A spring's guide rod swings on a shoulder rivet that must stand off from a 3 mm steel frame plate. Design the stand-off.

- Datum: the frame's face. The rivet's shoulder has to seat 13.2 mm from it, so that the rod lies flat beside the disc it drives.
- The rivet has a 6 mm shank, which passes through the stand-off and the frame and is staked behind.
- The rod pushes sideways with up to 470 N, centred 1.7 mm beyond the shoulder's seat, at every switching operation.
- The shank alone must not take the bending.
- Dry indoor air; 1,000 a year, one in each switch.

The push acts 14.9 mm from the frame: 470 N gives 7.0 N m. On a bare 6 mm shank that would be 330 MPa at every operation, too much for a soft rivet. A thick sleeve clamped by the staked rivet takes it instead.

At 16 mm outside and 6.1 inside, the sleeve's own bending stress is about 18 MPa. Width at the foot is what counts: heeling over its edge, 8 mm from the centre, the sleeve asks the shank for about 875 N of tension, or 31 MPa.

The length is 13.2 mm, and both ends must be square, because they set the rod's line. That makes it a turned part: bored and parted off from free-cutting 11SMnPb30 bar, then zinc plated. It has no steps and no right way round.

The part in build123d (millimetres):

```python
"""Rod post."""

from build123d import *

PLATE = 3
PLAY = 0.2
SPACER_L = 10
RIVET_HEAD = 16
SHANK_D = 6
SHANK_HOLE = SHANK_D + 0.1
CRANK_Y = 33  # this and the next two are the far faces of the plates
FRAME_Y = CRANK_Y + 0.4 + PLATE
DISC_Y = FRAME_Y + SPACER_L + PLAY + PLATE
ROD_POST = DISC_Y - FRAME_Y
UP = (Align.CENTER, Align.CENTER, Align.MIN)
outside = RIVET_HEAD
inside = SHANK_HOLE
length = ROD_POST

with BuildPart() as p:
    Cylinder(outside / 2, length, align=UP)
    Hole(inside / 2)

result = p.part
```
